Separated oil must get from under a vacuum pump's tank back to its cylinder, past the motor's flange. Positions are in mm from the shaft axis (y away from the tank, z up) and from the cylinder's end face (x toward the motor).

- Start: a cutting-ring fitting for 6 mm tube, mouth at x 394, y -167, z -136, opening toward +y, socket 13 deep.
- End: a like fitting, mouth at x 41, y -138, z -42, opening toward +x, socket 13 deep.
- Keep clear of the flange, 300 across, at x 165 to 195; the tank's back at y -158; and an oil fitting at x 356 to 378 that reaches up to z -94, with its pipe running toward the cylinder at y -139, z -106.
- Up to 1 litre a minute of oil at 100 °C, between vacuum and 0.7 bar gauge; steady vibration.
- 400 a year.

The flange decides the route. At y -138, a straight run at the end fitting's height of z -42 would pass 144 mm from the axis and strike the flange's 150 mm radius. So the tube leaves the first fitting toward +y, rises 60 mm to z -76 and runs along the pump there. That is 157.5 mm from the axis, which leaves 4.5 mm between tube and flange. It also clears the oil fitting below by 15 mm. Past the flange it climbs at 30° to the end fitting.

Steel tube of 6 x 1 mm suits cutting rings, which must bite into the wall, and bends cold without tooling of its own. All bends have a radius of 15 mm. Straight ends fill the 13 mm sockets and go on past both nuts, 14 mm at the start and 7 mm at the end, so that the nuts seat on round tube. The outside is painted, save the last 13 mm at each end, where the cutting rings need bare steel.

The part in build123d (millimetres):

```python
"""Return tube. Leads the separated oil back to the cylinder. The cylinder's end face, from which the brief counts x, lies at x = 218 here."""

from build123d import *

G18 = (9.73, 0.907)
G14 = (13.16, 1.337)
AXIS_Z = 210
CYL_X0, CYL_L = -6, 224
CYL_X1 = CYL_X0 + CYL_L
BAR_Z = -42
RETURN_Y = -138
RETURN_FACE = CYL_X1
OIL_TUBE = 12
RETURN_TUBE = 6
TUBE_WALL, TUBE_BEND = {OIL_TUBE: 1.2, RETURN_TUBE: 1}, {OIL_TUBE: 30, RETURN_TUBE: 15}
BANJO = {OIL_TUBE: (G14, 16, 22, 38), RETURN_TUBE: (G18, 11, 16, 27)}  # thread, height of the tube, block, reach
SOCKET = {OIL_TUBE: 18, RETURN_TUBE: 13}
RETURN_RUN_Z = -76
RETURN_RISE_XS = (330, 270)
RETURN_VALVE_L = 41
TANK_Y, TANK_Z = -334, 38
RISE = AXIS_Z - TANK_Z
STEP_Z = 47
WELL_AT = (612, 140, STEP_Z)
CUT = Mode.SUBTRACT


def swept(path, d, wall=0):
    with BuildPart() as part:
        with BuildSketch(Plane(origin=path @ 0, z_dir=path % 0)):
            Circle(d / 2)
            if wall:
                Circle(d / 2 - wall, mode=CUT)
        sweep(path=path)
    return part.part


def return_corners():
    """From under the tank's step, over the feed banjo and under the motor flange, to the cylinder."""
    _, height, _, reach = BANJO[RETURN_TUBE]
    x, low, run, stub = WELL_AT[0], STEP_Z - height - RISE, RETURN_RUN_Z, reach - SOCKET[RETURN_TUBE]
    return [(x, TANK_Y + WELL_AT[1] + stub, low), (x, RETURN_Y, low), (x, RETURN_Y, run), (RETURN_RISE_XS[0], RETURN_Y, run),
            (RETURN_RISE_XS[1], RETURN_Y, BAR_Z), (RETURN_FACE + RETURN_VALVE_L - SOCKET[RETURN_TUBE], RETURN_Y, BAR_Z)]


points = return_corners()
d = RETURN_TUBE
radius = TUBE_BEND[RETURN_TUBE]
wall = TUBE_WALL[RETURN_TUBE]

with BuildLine() as path:
    FilletPolyline(*points, radius=radius)

result = swept(path.wire(), d, wall)
```
